This is the housing of the main spirit level on a theodolite's telescope. It holds a glass vial 14.6 mm across and 140 mm long, bedded in plaster, whose bubble is watched from above. Measured from the middle of its length, two 3.96 mm studs come up from below at 78 mm each way. On each, inside the housing, a nut 8 mm across and 3.2 mm high pulls the housing down on springs with 70 N, and by these nuts it is tilted a few minutes of arc. They are fitted and turned through the ends, which are otherwise closed by caps with a 15.5 x 0.5 mm thread reaching 2.8 mm in. Outdoor use in dry weather; 40 a year.

Stock drawn tube in C260 brass, 17 mm across with a 1 mm wall, suits the vial: the 15 mm bore leaves 0.2 mm all round for plaster. It is sawn, turned to length and lacquered.

At 170 mm long, it reaches 7 mm past each stud. The vial ends at 70 mm from the middle and the nut begins at 74, so the two don't meet. Each end is bored and threaded 15.5 mm for a depth of 4 mm, which leaves 0.75 mm of wall and stops 0.9 mm short of the stud's hole.

The stud holes are 4.2 mm across and go through the lower wall only. Their 0.24 mm of play lets the tube tilt on its studs.

On top a round-ended window, 77 mm long and 12 mm wide, shows the bubble. It lies wholly over the vial, so the tube is uncut where the nuts pull.

The model, in CadQuery:

```python
"""Long tube. z runs along it from the middle of its length, and x points up."""

import cadquery as cq

TUBE_WALL = 1
LONG_WINDOW = (77, 12)
LONG_D = 17
LONG_L = 170
PEG_X = 78
PEG_HOLE = 4.2
THREAD = {
    "long tube": (15.5, 0.5, LONG_L / 2 - 4, LONG_L / 2),
}


def level_tube(d, length, window, seat, deep):
    slot = cq.Workplane("YZ").slot2D(*window, 90).extrude(d)
    return (
        cq.Workplane("XY")
        .circle(d / 2)
        .circle(d / 2 - TUBE_WALL)
        .extrude(length / 2, both=True)
        .faces(">Z")
        .workplane()
        .hole(seat, deep)
        .faces("<Z")
        .workplane()
        .hole(seat, deep)
        .cut(slot)
    )


d, _, start, end = THREAD["long tube"]
peg_holes = (
    cq.Workplane("YZ")
    .pushPoints([(0, PEG_X), (0, -PEG_X)])
    .circle(PEG_HOLE / 2)
    .extrude(-LONG_D)
)

result = level_tube(LONG_D, LONG_L, LONG_WINDOW, d, end - start).cut(peg_holes)
```
